Under the 2 mm deck of a rail-hung robot, this part spreads the load of a bogie's swivel into a welded channel; there are two a robot, so 120 a year. With the datum on the deck's underside at the swivel's axis, the channel's legs stand 104 mm apart inside and end 60 mm beyond the axis. The swivel's housing passes down through the deck as a 72 mm spigot to 28 mm depth, and its 10 mm flange on top has four M8 threads on a 92 mm circle, at 45° to the channel, for screws from below. A buffer stop brings 5 kN along the channel and 1210 N m about the cross axis.

Two millimetres of deck would tear round the screws, so a 12 mm plate of S355 lies against it and is welded between the legs. At 120 × 104 mm it fills the channel's width and reaches its end, where the cross wall can be welded to it too.

If the housing tips about the edge of a 108 mm flange, the two far screws each take 1 210 000 × 86.5/(2 × (86.5² + 21.5²)) = 6.6 kN, which M8 bears. An M8 × 25 passes 14 mm of plate and deck and fills the flange's 10 mm of thread.

The 72.5 mm centre hole clears the spigot and leaves 15.75 mm of steel at each side. That is the hardest-worked place, at an estimated 290 MPa, still to be tested. The plate is flat, so it is laser cut and its screw holes are drilled.

The model, in OpenSCAD:

```openscad
// Welded between the channel's legs, where it takes a swivel's four screws; z = 0 is its lower face, 12 mm under the deck's underside

$fn = 96;

eps = 0.01;

clear_8 = 9;
spine_w = 110;
spine_t = 3;
swivel_seat = [120, 12];
housing_spigot = 72;
housing_screws_d = 92;

// Children evenly spaced on a pitch circle.
module ring(d, count, start = 0) {
    for (k = [0 : count - 1])
        rotate([0, 0, start + k * 360 / count])
            translate([d / 2, 0, 0])
                children();
}

module hole(d, depth) {
    translate([0, 0, -eps])
        cylinder(d = d, h = depth + 2 * eps);
}

module make_swivel_seat() {
    length = swivel_seat[0];
    t = swivel_seat[1];
    width = spine_w - 2 * spine_t;

    difference() {
        translate([-length / 2, -width / 2, 0])
            cube([length, width, t]);
        hole(housing_spigot + 0.5, t);
        ring(housing_screws_d, 4, 45)
            hole(clear_8, t);
    }
}

make_swivel_seat();
```
